In a two-colour pad printer this bar carries both pads and shifts them 125 mm to the left between colours.

Datum: x 0 midway between the pads, y 0 on their line, z 0 at the rail carriages' mounting face; y to the rear, z up.
- Rail carriages: x ±50, y 41; M4 threads 5 mm deep on a 26 mm square.
- Pad holders, 60 mm long, at x ±62.5: they hang on a 60° dovetail, 22 mm at its root (z -39), 8 mm high.
- Cylinder, fixed, 120 N: it and its mount fill x -39 to 176, y -8 to 18, above z -23. Rod at y 5, z -12, thread M6 from x -46 to -62; it must not be forced sideways.
- Stop noses at x ±188, y -11, z -31, on 8 mm bodies. They meet pressed-in buttons, 5 mm high, shank 4 mm.
- End walls at x ±214; front cover at y -26.
- Load: 1,178 N up on either pad.
- 300 a year.

The cylinder sits where a plain thick bar would go, so the bar has two levels. A 14 mm plate passes 2 mm under the cylinder's mount, and behind it a rib 38 mm wide rises to the carriages. It is milled from one block of 6061-T6, which keeps dovetail and rail seat true to each other, and anodised.

A pad pushes 22 mm in front of the rib: 1,178 x 22 = 26 N·m. Over the 53 mm of plate behind the left holder that is about 15 MPa.

An 8 mm lug takes the rod in a 6.6 mm hole between two nuts, so the rod finds its own line.

The plate runs right to x 183 to meet its stop. On the left it ends at x -86 and so stays 3 mm off the wall after the shift. The left stop therefore enters a 9 mm bore, 28 mm deep, with its button at the bottom.

The carriage screws are sunk 18 mm from below.

The model, in CadQuery:

```python
"""Pad bar. The brief's datum lies at x 0, y -13, z -44 here."""

from math import radians, tan
import cadquery as cq

DOVE_H, DOVE_ANGLE = 8, 60  # the pad holders' dovetail: height, flank angle in degrees
OVERRUN = 2  # the bar meets its right stop this far before the cylinder's piston bottoms
SHUTTLE_DAMPER = (8, 1, 41, 6, 2.5)
BEAM_T = 16
BEAM_STOP = (-24, -75)
PITCH, PAD_Y = 125, -13
SHUTTLE_CYL = (16, PITCH + 5, 20, 12, 16, 17, 6, 22, 38, 5)
RAIL_Y = 28
RAIL_H = 28
BLOCK_X = 50
BLOCK_HOLES = 13
STOP_X = 188
BUTTON_H = 5
PAD_BAR_X, PAD_BAR_Y, PAD_BAR_Z, PAD_BAR_T = (-86, STOP_X - BUTTON_H), (-36, 47), -83, 14
NOSE = (-22, -8, -56)
ROD_END = NOSE[0] - SHUTTLE_CYL[8] - OVERRUN
ROD_LUG = (ROD_END + 4, ROD_END + 12)
PAD_NECK = 22
CLEAR = {3: 3.4, 4: 4.5, 5: 5.5, 6: 6.6, 8: 9, 10: 11, 14: 15}
SINK = {4: 8, 5: 10, 6: 11, 8: 15, 10: 22}


def pm(half, mid=0):
    return (mid - half, mid + half)


def grid(us, vs):
    return [(u, v) for u in us for v in vs]


def rod(x, point, d, length):
    """A cylinder along X from x, centred on a point (y, z)."""
    return cq.Workplane("YZ", origin=(x, *point)).circle(d / 2).extrude(length)


BLOCK_SCREWS = [c for x in pm(BLOCK_X) for c in grid(pm(BLOCK_HOLES, x), pm(BLOCK_HOLES, RAIL_Y))]

top, (_, y, z), web, (front, rear), left = -BEAM_T - RAIL_H, NOSE, RAIL_Y - 19, PAD_BAR_Y, PAD_BAR_X[0]
base = cq.Workplane("XY", origin=(0, 0, PAD_BAR_Z))

bar = base.moveTo(left, front).rect(PAD_BAR_X[1] - left, rear - front, centered=False).extrude(PAD_BAR_T)

r = 7
rail = (
    base.moveTo(left, web)
    .lineTo(ROD_LUG[0] - r, web)
    .tangentArcPoint((ROD_LUG[0], web - r), relative=False)
    .lineTo(ROD_LUG[0], y - 10)
    .lineTo(ROD_LUG[1], y - 10)
    .lineTo(ROD_LUG[1], web - r)
    .tangentArcPoint((ROD_LUG[1] + r, web), relative=False)
    .lineTo(-left, web)
    .lineTo(-left, rear)
    .lineTo(left, rear)
    .close()
    .extrude(top - PAD_BAR_Z)
)

half = PAD_NECK / 2
wide = half + DOVE_H / tan(radians(DOVE_ANGLE))
tongue = (
    cq.Workplane("YZ", origin=(left, PAD_Y, PAD_BAR_Z))
    .polyline([(-half, 0), (half, 0), (wide, -DOVE_H), (-wide, -DOVE_H)])
    .close()
    .extrude(100 - left)
)

screws = base.pushPoints(BLOCK_SCREWS).circle(CLEAR[4] / 2).extrude(top - PAD_BAR_Z)
sinks = base.pushPoints(BLOCK_SCREWS).circle(SINK[4] / 2).extrude(18)

result = (
    bar.union(rail)
    .union(tongue)
    .cut(screws)
    .cut(sinks)
    .cut(rod(ROD_LUG[0], (y, z), CLEAR[SHUTTLE_CYL[6]], ROD_LUG[1] - ROD_LUG[0]))
    .cut(rod(PITCH - PAD_BAR_X[1], BEAM_STOP, 4, 9))
    .cut(rod(PAD_BAR_X[1], BEAM_STOP, 4, -9))
    .cut(rod(PITCH - PAD_BAR_X[1], BEAM_STOP, SHUTTLE_DAMPER[0] + 1, -PITCH))  # the left shock absorber reaches into the bar
)
```
